Palm-side frame of a worn thumb-exercise device; 10 a year. Datum: motor A's output axis, 5.5 mm out from its face; x to the thumb, y to the hand, z to the fingers.
- Face toward the palm at y = 32.5, toward the wrist at y = 36. At most 35 mm high round the palm.
- Motor A's holder: face y = 24, M2 screws at x ±19.5, z 9.5 and 27.5.
- Back half: 3 mm hinge pin along z at (38, 58). Its knuckles leave 18.2 mm, centred on z = 19. Stop it 26° from shut.
- Wrist motor: two arms 24 wide, inner faces at z −54.3 and −98.2, M2 screws at x ±7, y 33. Between them, for x −12 to 16, keep out of y < 30.
- A 2 mm metal cover, cut to suit this part and held by seven M2 screws, lies flush on its hand side and stiffens it.
- A 25 mm strap; nine 0.9 mm cores, three from each motor; a socket 20 × 4.5 × 8 at the wrist, with a flange of 22.5 × 1.5 at its inner end, its latch within a fingertip's reach.
- Motor A's plug, 5.4 mm wide and 5.9 at its grip, stands out to y = 26 at x −2, z 29.5. The back half's motor sends its lead, B, over the hinge, with slack there. A 1 mm foam liner is glued on the face toward the palm, over the channels.
- Each motor can stall at 1.1 N m.

One piece has to join the palm, a hinge and a motor mount at the wrist, with channels inside. At ten a year that is a powder print in PA12, with the hinge bore reamed and holes of 3 × 4.2 mm for M2 inserts. Under the cover the frame has only 4 mm, so two of these holes come through on the motor's side; insert and screw end 1 mm short of that face.

The band is 30 mm high and 8.5 mm thick at the flat of the palm. A tongue of 17.6 mm fills the hinge gap with 0.3 mm at each face. A heel on it meets the back half at 26°.

A strut runs down to a C-shaped frame 6 mm thick, rebated for the two arms. Its hand side is sunk 2 mm for the metal cover, because PA12 alone is too soft for the motor's reaction. The cores run 1.4 mm deeper, under that cover. The wiring bay is 3 mm deep, which leaves only 1 mm of floor in the frame.

Two grooves of 7 mm down the band let a driver reach the upper arm's screws. The liner lies across them, so it is glued on after these screws, and has to come off to reach them again. A flared opening in the outer face exposes the socket's latch. A round 5 mm bar holds the strap.

The model, in build123d:

```python
"""Under base."""

import math
from build123d import *

AXIS_G = (0, 3)
H_DROP = 69
BAND_HINGE = (38, 58)
HINGE_TO_B = (-38, 43)  # to the back motor's axis, with the band shut on a hand of 33
BAND_WIDE = 26  # from shut to the heel of the band's hinge
LEAD_IN = 0.3
EDGE = 0.6  # broken where the skin meets a print
BLEND = 1.5  # at the roots of ears and lugs, and round the corners of prints
PRINT_PLAY = 0.2  # at each face whose place a print sets
HINGE_PIN_D = 3
INSERT_D = 3
INSERT_HOLE = 4.2
SERVO_L = 32.5
SERVO_H = 26
SERVO_NOSE = 9
HORN_H = 4
PLUG_X = -2
PLUG_Z = 24
PLUG_W = 5.4
PLUG_T = 3.2
PLUG_PLAY = 0.5
PLUG_WAY = PLUG_W + 2 * PLUG_PLAY
PLATE_T = 3
SERVO_Z = PLATE_T / 2 + HORN_H
SEAT_Y = 24
HOLDER_CHAMFER = 2
EAR_X = 19.5
EAR_Z = (4, 22)
EAR_H = 8
BAND_LOW, BAND_H = 4, 30
BAND_TOP, BAND_MID = BAND_LOW + BAND_H, BAND_LOW + BAND_H / 2
KNUCKLE_R = 4
TONGUE_H = 17.6
PAD_X = (14, 24.5)
PALM_PAD = 6
HEEL = (5.2, 1.5)  # on the tongue: how far it reaches along the web between the back half's knuckles, and its land
BAR_D, SLOT_W, SLOT_L, SLOT_R = 5, 3.3, 26, 1.5  # strap bar and slot
PALM_BAR = (-33, SEAT_Y + BAR_D / 2)
PALM_Y = 32.5  # the face that lies on the palm, 33 from the shut band's other face
PALM_OUT = [(14, SEAT_Y), (24, 27.5), (31, 36), (35.5, 48.5)]
PALM_FLAT, PALM_R, PALM_LEAVES = (-28, 12.5), 16, 158  # that face: flat from and to, then a round, then straight to this angle on the knuckle
TONGUE_L, BAND_END_R = 10, 2
BACK_BAND_END = 34.5
LINER_SHORT = 3.5
STRUT_OUT = [(-34.5, BAND_LOW), (-33.5, -12), (-32.5, -28), (-30.5, -46), (-27.5, -63), (-23.5, -80)]
STRUT_FOOT_X = -17
STRUT_IN = [(-20.5, -47), (-21.8, -30), (-22, -16), (-21, 0)]
STRUT_BLEND = 3.5
STRUT_BEND = (-3, -38)  # between these heights its hand's side leans in to the wrist
STRUT_FADE, STRUT_RIB = (-18, -74), 2.5  # its outer face follows later, and stays proud of the frame beside the swivel arms
FRAME_Y, FRAME_T, FRAME_X = 30, 6, 16
WINDOW_X, WINDOW_Z, WINDOW_R = 4, (-61, -90), 4
DRIVER_WAY = 7  # down the band's hand side, to the inserts and screws of the upper swivel arm
BRACE_T = 2
BRACE_BEND_R = 2.5
BRACE_RECESS = [(-40, 31.8), (-7, 31.8), (-7, -45), (-10.2, -45), (-10.2, -60), (5.2, -60), (5.2, -92.5), (-10.2, -92.5), (-10.2, -110), (-40, -110)]
BRACE_SCREWS = [(-14.2, 27.8), (-23, 21), (-14.2, 8.2), (-23.6, -63), (0.2, -64), (0.2, -88.5), (-14.5, -94)]
CRADLE_WALL = 2.3
CRADLE_MID = SERVO_NOSE - SERVO_L / 2
CRADLE_HALF = SERVO_L / 2 + PRINT_PLAY + CRADLE_WALL
BOSS_H = 2
FLANGED_6 = (6, 8, 4, 12, 1)
SWIVEL_ARM_T = 4
SWIVEL_ARM_W = 24
SWIVEL_SCREW_X = 7
REBATE_PLAY = 0.4
SWIVEL_IN = CRADLE_HALF + BOSS_H + PRINT_PLAY + FLANGED_6[4]
FRAME_MID = CRADLE_MID - H_DROP
FRAME_HALF = SWIVEL_IN + SWIVEL_ARM_T
LEAD_T, LEAD_BEND = 0.9, 3.7
CHANNEL_W = 3.4
CHANNEL_DEPTH = 1.4
CHANNEL_Z = 17.5
SLACK_AT, SLACK_R = (9.5, 193), 7  # the pocket in which lead B has its slack, from the band's hinge
TRUNK_W, TRUNK_LANE = 6.2, 1.5 * LEAD_T
TRUNK = [(-8, CHANNEL_Z + TRUNK_LANE), (-17, 14.8), (-23.6, 4.4), (-27.3, -11), (-27, -30), (-25.3, -46), (-20.5, -55), (-14, -61), (-11.2, -67)]
CONNECTOR_AT, CONNECTOR_LEAN = STRUT_OUT[-1], 14  # the base's nine-pole socket
CONNECTOR_W = 20
CONNECTOR_T = 4.5
CONNECTOR_L = 8
CONNECTOR_FLANGE = (22.5, 1.5)
LATCH_WAY, LATCH_FLARE = (5, 10), 2  # the strut is open over it for a fingertip: depth from the mouth and width
WIRING_BAY = [(-18.5, -68.7), (-14.5, -66), (-8, -66), (-8, -80), (-2, -82), (-2, -86), (-14, -87)]
BAY_DEPTH = 3
BAY_FROM = 0.85
FAN_X = -7.5
LOOP_Z, LOOP_MOUTH_R = -84, 2.5  # the wrist motor's cores: their channel under the strut cover, and the channel's rounded mouth
LOW = (Align.CENTER, Align.CENTER, Align.MIN)
HIGH = (Align.CENTER, Align.CENTER, Align.MAX)


def polar(length, degrees):
    return Vector(length * math.cos(math.radians(degrees)), length * math.sin(math.radians(degrees)))


def heading(a, b):
    return math.degrees(math.atan2(b.Y - a.Y, b.X - a.X))


def block(x0, x1, y0, y1, z0, z1, mode=Mode.ADD):
    with Locations(((x0 + x1) / 2, (y0 + y1) / 2, (z0 + z1) / 2)):
        Box(abs(x1 - x0), abs(y1 - y0), abs(z1 - z0), mode=mode)


def bore(d, depth):
    Cylinder(d / 2, depth, align=HIGH, mode=Mode.SUBTRACT)


def seat(d, depth):
    """A through bore with a lead-in at both mouths."""
    bore(d, depth)
    Cone(d / 2, d / 2 + LEAD_IN, LEAD_IN, align=HIGH, mode=Mode.SUBTRACT)
    with Locations((0, 0, -depth)):
        Cone(d / 2 + LEAD_IN, d / 2, LEAD_IN, align=LOW, mode=Mode.SUBTRACT)


def strap_runs(turns):
    """A strap laid round circles (centre, radius; left turns positive, its ends 0): each run's heading, and each turn's angle."""
    runs = [heading(a, b) - math.degrees(math.asin((rb - ra) / (b - a).length)) for (a, ra), (b, rb) in zip(turns, turns[1:])]
    return runs, [(out - into) % 360 if r > 0 else -((into - out) % 360) for into, out, (_, r) in zip(runs, runs[1:], turns[1:])]


def strap_point(turns, k, degrees, side=0):
    return turns[k][0] + polar(side - turns[k][1], degrees + 90)


def alongside(turns, side, cut=(0, 0)):
    """The same way, that far to its left, and cut shorter at its two ends."""
    runs, _ = strap_runs(turns)
    return [(strap_point(turns, 0, runs[0], side) + polar(cut[0], runs[0]), 0), *[(centre, r - side) for centre, r in turns[1:-1]],
            (strap_point(turns, -1, runs[-1], side) - polar(cut[1], runs[-1]), 0)]


def strap_line(turns):
    runs, angles = strap_runs(turns)
    with BuildLine(mode=Mode.PRIVATE) as line:
        for k, run in enumerate(runs):
            Line(strap_point(turns, k, run), strap_point(turns, k + 1, run))
            if k < len(angles):
                ThreePointArc([strap_point(turns, k + 1, run + share * angles[k]) for share in (0, 0.5, 1)])
    return line.wire()


def strap_section(turns, thickness, plane=Plane.XY):
    sides = [alongside(turns, side * thickness / 2) for side in (1, -1)]
    lines = [strap_line(side) for side in sides]
    with BuildSketch(plane) as section:
        with BuildLine():
            add(lines)
            for end in (0, -1):
                Line(sides[0][end][0], sides[1][end][0])
        make_face()
    return section.sketch


SERVO_ON_BASE = Pos(0, 0, SERVO_Z)
PALM_FACE = [(Vector(PALM_FLAT[0], PALM_Y), 0), (Vector(PALM_FLAT[1], PALM_Y + PALM_R), PALM_R), (Vector(BAND_HINGE) + polar(KNUCKLE_R, PALM_LEAVES), 0)]
WRIST_Y = FRAME_Y + FRAME_T
STRUT_FACE = [(Vector(PALM_Y, BAND_TOP), 0), (Vector(PALM_Y + BRACE_BEND_R, STRUT_BEND[0]), BRACE_BEND_R),
              (Vector(WRIST_Y - BRACE_BEND_R - BRACE_T, STRUT_BEND[1]), -BRACE_BEND_R - BRACE_T), (Vector(WRIST_Y, FRAME_MID - FRAME_HALF - 1), 0)]
TRUNK_LINE = Edge.make_spline([Vector(p) for p in TRUNK], tangents=[Vector(-1, 0), Vector(0, -1)], scale=False)
EAR_SEATS = [Pos(side * EAR_X, SEAT_Y, z) * Rot(90, 0, 0) for side in (-1, 1) for z in EAR_Z]
BRACE_SEATS = [Pos(x, (PALM_Y if z > 0 else WRIST_Y) - BRACE_T, z) * Rot(-90, 0, 0) for x, z in BRACE_SCREWS]
SWIVEL_ENDS = [Pos(), Rot(0, 180, 0)]  # above and below
SWIVEL_ARMS = [Pos(*AXIS_G, FRAME_MID) * end * Pos(0, 0, SWIVEL_IN) for end in SWIVEL_ENDS]
SWIVEL_ROOT = FRAME_Y - AXIS_G[1]
ARM_SEATS = [Pos(side * SWIVEL_SCREW_X, SWIVEL_ROOT + FRAME_T / 2) for side in (-1, 1)]
CONNECTOR = Pos(CONNECTOR_AT[0], WRIST_Y - BRACE_T - CONNECTOR_T / 2, CONNECTOR_AT[1]) * Rot(0, -CONNECTOR_LEAN, 0)


def strap_bar(bar):
    """Opens a strap slot beside a round bar at the end of a band."""
    with BuildSketch(Plane.XZ.offset(-bar[1]), mode=Mode.PRIVATE) as slot:
        with Locations((bar[0] + BAR_D / 2 + SLOT_W, BAND_MID)):
            RectangleRounded(2 * BAR_D + SLOT_W, SLOT_L, SLOT_R, align=(Align.MAX, Align.CENTER))
    extrude(slot.sketch, amount=1.5 * BAR_D, both=True, mode=Mode.SUBTRACT)
    with Locations((*bar, BAND_MID)):
        Cylinder(BAR_D / 2, BAND_H)


def ear_pad(side, depth, ears):
    """A pad under one ear of the holder or under two, with their chamfered outline."""
    with BuildSketch(Plane.XZ.offset(-side * SEAT_Y), mode=Mode.PRIVATE) as pad:
        with Locations((sum(PAD_X) / 2, SERVO_Z + (ears[0] + ears[-1]) / 2)):
            Rectangle(PAD_X[1] - PAD_X[0], ears[-1] - ears[0] + EAR_H)
        chamfer(pad.vertices().group_by(Axis.X)[-1], HOLDER_CHAMFER)
    extrude(pad.sketch, amount=depth, dir=(0, side, 0))


def strut_side(front, back):
    """The strut seen from the thumb, between two faces: each has its y at the band and at the wrist, and the heights between which it leans."""
    low = FRAME_MID - FRAME_HALF
    with BuildSketch(Plane.YZ) as side:
        with BuildLine():
            for band, wrist, lean in (front, back):
                Line((band, BAND_TOP), (band, lean[0]))
                Spline((band, lean[0]), (wrist, lean[1]), tangents=((0, -1), (0, -1)))
                Line((wrist, lean[1]), (wrist, low))
            Line((front[0], BAND_TOP), (back[0], BAND_TOP))
            Line((front[1], low), (back[1], low))
        make_face()
    return side.sketch


def under_skin(outline, near, far, mode):
    """An outline in x and z, between two depths under the strut's hand side."""
    layer = strap_section(alongside(STRUT_FACE, -(near + far) / 2), far - near, Plane.YZ)
    with BuildPart(mode=Mode.PRIVATE) as patch:
        extrude(outline, amount=2 * WRIST_Y, dir=(0, 1, 0))
        extrude(layer, amount=2 * WRIST_Y, both=True, mode=Mode.INTERSECT)
    add(patch.part, mode=mode)


def upright(corners):
    with BuildSketch(Plane.XZ, mode=Mode.PRIVATE) as outline:
        with BuildLine():
            Polyline(corners, close=True)
        make_face()
    return outline.sketch


def channel(curve, width, plane=Plane.XY, steps=32):
    """A band of even width along a smooth line."""
    sides = [[curve @ (k / steps) + (curve % (k / steps)).rotate(Axis.Z, turn) * width / 2 for k in range(steps + 1)] for turn in (90, -90)]
    with BuildSketch(plane) as band:
        with BuildLine():
            for side in sides:
                Spline(side)
            for end in (0, -1):
                Line(sides[0][end], sides[1][end])
        make_face()
    return band.sketch


def band_channel(face, hinge):
    """Lead B's channel along the hand's side of a band, and the pocket for its slack at the hinge."""
    extrude(strap_section(face, 2 * CHANNEL_DEPTH, Plane.XY.offset(CHANNEL_Z)), amount=CHANNEL_W / 2, both=True, mode=Mode.SUBTRACT)
    with Locations(Pos(Vector(hinge) + polar(*SLACK_AT)) * Pos(0, 0, CHANNEL_Z)):
        Cylinder(SLACK_R, CHANNEL_W, mode=Mode.SUBTRACT)


def plug_way(side, face_y, depth, to_x):
    """The servo's plug is passed through the band and plugged in before the holder is screwed on; its lead comes down the hand's side to the channel."""
    x, top = side * PLUG_X, SERVO_Z + SERVO_H + PLUG_PLAY
    block(x - PLUG_WAY / 2, x + PLUG_WAY / 2, side * SEAT_Y, face_y, SERVO_Z + PLUG_Z - LEAD_BEND - 1, top, Mode.SUBTRACT)
    block(x + side * PLUG_WAY / 2, to_x, face_y - side * depth, face_y, CHANNEL_Z - CHANNEL_W / 2, top - PLUG_T, Mode.SUBTRACT)


def skin_edges(part, line):
    """The upper and lower rims of a band on the hand's side."""
    rims = part.edges().group_by(Axis.Z)[0] + part.edges().group_by(Axis.Z)[-1]
    return [e for e in rims if line.distance_to(Vector((e @ 0.5).X, (e @ 0.5).Y)) < 0.01]


top, low = FRAME_MID + FRAME_HALF, FRAME_MID - FRAME_HALF
palm = alongside(PALM_FACE, 0, (0, TONGUE_L))
palm_line, deep = strap_line(palm), BRACE_T + CHANNEL_DEPTH
with BuildPart() as base:
    # strut and C-shaped wrist frame
    with BuildSketch(Plane.XZ):
        with BuildLine():
            Spline(*STRUT_OUT, (STRUT_FOOT_X, low))
            Polyline((STRUT_FOOT_X, low), (FRAME_X, low), (FRAME_X, top), (STRUT_IN[0][0] + STRUT_BLEND, top))
            Spline((STRUT_IN[0][0] + STRUT_BLEND, top), STRUT_IN[0], tangents=((-1, 0), (-0.1, 1)))
            Spline(STRUT_IN, tangents=((-0.1, 1), (0.1, 1)))
            Spline(STRUT_IN[-1], (STRUT_IN[-1][0] + STRUT_BLEND, BAND_LOW), tangents=((0.1, 1), (1, 0.4)))
            Line((STRUT_IN[-1][0] + STRUT_BLEND, BAND_LOW), STRUT_OUT[0])
        make_face()
    extrude(amount=-2 * WRIST_Y)
    extrude(strut_side((SEAT_Y, FRAME_Y - STRUT_RIB, STRUT_FADE), (PALM_Y, WRIST_Y, STRUT_BEND)), amount=2 * WRIST_Y, both=True, mode=Mode.INTERSECT)
    chamfer(base.edges().filter_by(GeomType.BSPLINE).filter_by(lambda e: e.center().X < STRUT_FOOT_X), EDGE)
    block(-(SWIVEL_ARM_W + REBATE_PLAY) / 2, FRAME_X, SEAT_Y, FRAME_Y, low, top, Mode.SUBTRACT)
    with BuildSketch(Plane.XZ):
        with Locations((WINDOW_X + FRAME_X, sum(WINDOW_Z) / 2)):
            RectangleRounded(2 * FRAME_X, WINDOW_Z[0] - WINDOW_Z[1], WINDOW_R)
    extrude(amount=-2 * WRIST_Y, mode=Mode.SUBTRACT)
    fillet(base.edges().filter_by(Axis.Y).group_by(Axis.X)[-1], BLEND)
    # palm band
    with BuildPart() as band:
        with BuildSketch(Plane.XY.offset(BAND_LOW)):
            with BuildLine():
                Line((PALM_BAR[0], SEAT_Y), PALM_OUT[0])
                Spline(PALM_OUT, tangents=((1, 0), (0.25, 1)))
                Line(PALM_OUT[-1], palm[-1][0])
                add(palm_line)
                Polyline(palm[0][0], (PALM_BAR[0], SEAT_Y + BAR_D), (PALM_BAR[0], SEAT_Y))
            make_face()
        extrude(amount=BAND_H)
        rims = band.edges().filter_by(Plane.XY)
        fillet(rims.group_by(lambda e: e.center().Y)[-1], BAND_END_R)
        chamfer(skin_edges(band, palm_line), EDGE)
    strap_bar(PALM_BAR)
    ear_pad(1, PALM_PAD, EAR_Z)
    # hinge tongue; its heel meets the back half's web when the band is wide open
    with BuildSketch(Plane.XY.offset(BAND_MID - TONGUE_H / 2)):
        Polygon(palm[-1][0], Vector(PALM_OUT[-2]) + (-1, 1), Vector(BAND_HINGE) + polar(KNUCKLE_R, -28), PALM_FACE[-1][0], align=None)
        with Locations(BAND_HINGE):
            Circle(KNUCKLE_R)
        web = BACK_BAND_END + HINGE_TO_B[0]
        with Locations(Pos(*BAND_HINGE) * Rot(0, 0, -BAND_WIDE)):
            Polygon(polar(KNUCKLE_R - 0.1, 70), (web + HEEL[1], HEEL[0]), (web, HEEL[0]), (web, 0), align=None)
    extrude(amount=TONGUE_H)
    with Locations((*BAND_HINGE, BAND_MID + TONGUE_H / 2)):
        seat(HINGE_PIN_D, TONGUE_H)
    # rebates for the swivel arms, and the driver's way to the upper one
    with Locations(SWIVEL_ARMS):
        with Locations((0, SWIVEL_ROOT + FRAME_T / 2)):
            Box(SWIVEL_ARM_W + REBATE_PLAY, 3 * FRAME_T, 2 * SWIVEL_ARM_T, align=LOW, mode=Mode.SUBTRACT)
    with Locations([SWIVEL_ARMS[0] * s for s in ARM_SEATS]):
        Cylinder(DRIVER_WAY / 2, BAND_TOP - low, align=LOW, mode=Mode.SUBTRACT)
    # the strut cover's recess; under it the leads' channels, the wiring bay, and the socket's pocket with the way to its latch
    under_skin(upright(BRACE_RECESS), -1, BRACE_T, Mode.SUBTRACT)
    under_skin(channel(TRUNK_LINE, TRUNK_W, Plane.XZ), 0, deep, Mode.SUBTRACT)
    under_skin(upright(WIRING_BAY), 0, BRACE_T + BAY_DEPTH, Mode.SUBTRACT)
    under_skin(channel(TRUNK_LINE.trim(BAY_FROM, 1), TRUNK_W + 2 * PRINT_PLAY, Plane.XZ), 0, BRACE_T + BAY_DEPTH, Mode.SUBTRACT)
    with BuildSketch(Plane.XY.offset(LOOP_Z)):
        floor = WRIST_Y - deep
        Polygon((FAN_X, floor), (WINDOW_X, floor), (WINDOW_X, FRAME_Y), (FRAME_X, FRAME_Y), (FRAME_X, WRIST_Y), (FAN_X, WRIST_Y), align=None)
        fillet(vertices().sort_by_distance((WINDOW_X, floor))[0], LOOP_MOUTH_R)
    extrude(amount=CHANNEL_W / 2, both=True, mode=Mode.SUBTRACT)
    with Locations(CONNECTOR):
        Box(2 * (CONNECTOR_L + PRINT_PLAY), CONNECTOR_T + 2 * PRINT_PLAY, CONNECTOR_W + 2 * PRINT_PLAY, mode=Mode.SUBTRACT)
        with Locations((CONNECTOR_L - CONNECTOR_FLANGE[1] / 2, 0)):
            Box(CONNECTOR_FLANGE[1] + 2 * PRINT_PLAY, CONNECTOR_T + 2 * PRINT_PLAY, CONNECTOR_FLANGE[0] + 2 * PRINT_PLAY, mode=Mode.SUBTRACT)
    for depth, flare in ((0, 0), (2 * LATCH_FLARE, 2 * LATCH_FLARE)):
        with BuildSketch(Plane(CONNECTOR * Pos(0, -CONNECTOR_T / 2 - depth) * Rot(90, 0, 0))):
            RectangleRounded(2 * (LATCH_WAY[0] + flare), LATCH_WAY[1] + 2 * flare, LATCH_FLARE + flare)
    loft(mode=Mode.SUBTRACT)
    # the leads' ways under the liner
    plug_way(1, PALM_Y, deep, TRUNK[0][0] - 1)
    block(TRUNK[0][0], PALM_FLAT[1], PALM_Y - deep, PALM_Y, CHANNEL_Z - CHANNEL_W / 2, CHANNEL_Z + CHANNEL_W / 2, Mode.SUBTRACT)
    band_channel(alongside(PALM_FACE, 0, (PLUG_X - PALM_FLAT[0], LINER_SHORT)), BAND_HINGE)
    with Locations([SERVO_ON_BASE * s for s in EAR_SEATS] + [arm * s for arm in SWIVEL_ARMS for s in ARM_SEATS] + BRACE_SEATS):
        bore(INSERT_D, INSERT_HOLE)

result = base.part
```
